Each upright of a sprayer's mast needs a small foot that ties it down to the deck at the very rear. The datum is the M6 bolt that comes down through the foot into the frame below.

The upright is a 25 mm square steel tube with 3 mm corner radii, standing on the deck, and its flat rear face is 13.5 mm ahead of the bolt. The deck ends 14 mm behind the bolt, and the foot may not overhang it. The bolt has a 12 mm washer. On the outer side a deck rail, a 25 mm square tube with a 2 mm wall, is welded to the upright. Its near face is 12.5 mm from the bolt, and it ends 9 mm behind it.

When someone pushes the top of the mast forward, one foot may have to hold 1.52 kN upward. It stands in rain and spray liquid. Per year: 40.

The foot is a short cantilever from the upright to the bolt, so 1,520 N × 13.5 mm = 20.5 N m bends it where it meets the tube. At the tube's full width of 25 mm, a 5 mm plate of S235 sees 197 MPa against a yield of 235. At 4 mm it would be 307 and would bend, so 5 mm it is.

It is laser-cut and welded along its straight front edge to the upright, then coated with the mast. The weld must also fill the tube's rounded corners, since the 19 mm flat alone would see 259 MPa. These sums take a weld as deep as the plate, but the underside lies on the deck, so there is room only for a fillet on top. Even with a 3 mm throat that would see 547 MPa, and the front weld alone is too weak. The foot's outer edge must therefore be welded to the deck rail too, over the 21 mm behind the upright. The bolt then pulls only 2.3 mm outside the line between the far ends of the two welds. Taken as one L-shaped line of 25 and 21 mm, the weld is loaded most at its rear end, with 187 N/mm, and a fillet with a 2 mm throat carries that at 93 MPa. The plate is 24 mm long and ends 10.5 mm behind the bolt. That carries the whole washer and stays 3.5 mm inside the deck's edge. The 7 mm hole gives the bolt some play for the weldment. The two free corners are rounded to 3 mm.

The model, in CadQuery:

```python
"""Mast foot. About its bolt; the straight front edge is welded to the upright, and the outer edge to the deck rail."""

import cadquery as cq

BODY_L = 1050
PANEL_T = 1.5
TUBE = 25
FRAME_Y = BODY_L / 2 - PANEL_T
END_Y = FRAME_Y - TUBE / 2
PLATE_T = 5
PANEL_HOLE = 7
MAST_Y = -485
FOOT_L = 24

heel = END_Y + MAST_Y - TUBE / 2

result = (
    cq.Workplane("XY")
    .center(0, heel - FOOT_L / 2)
    .box(TUBE, FOOT_L, PLATE_T, centered=(True, True, False))
    .edges("|Z")
    .edges("<Y")
    .fillet(3)
    .faces(">Z")
    .workplane(origin=(0, 0, 0))
    .hole(PANEL_HOLE)
)
```
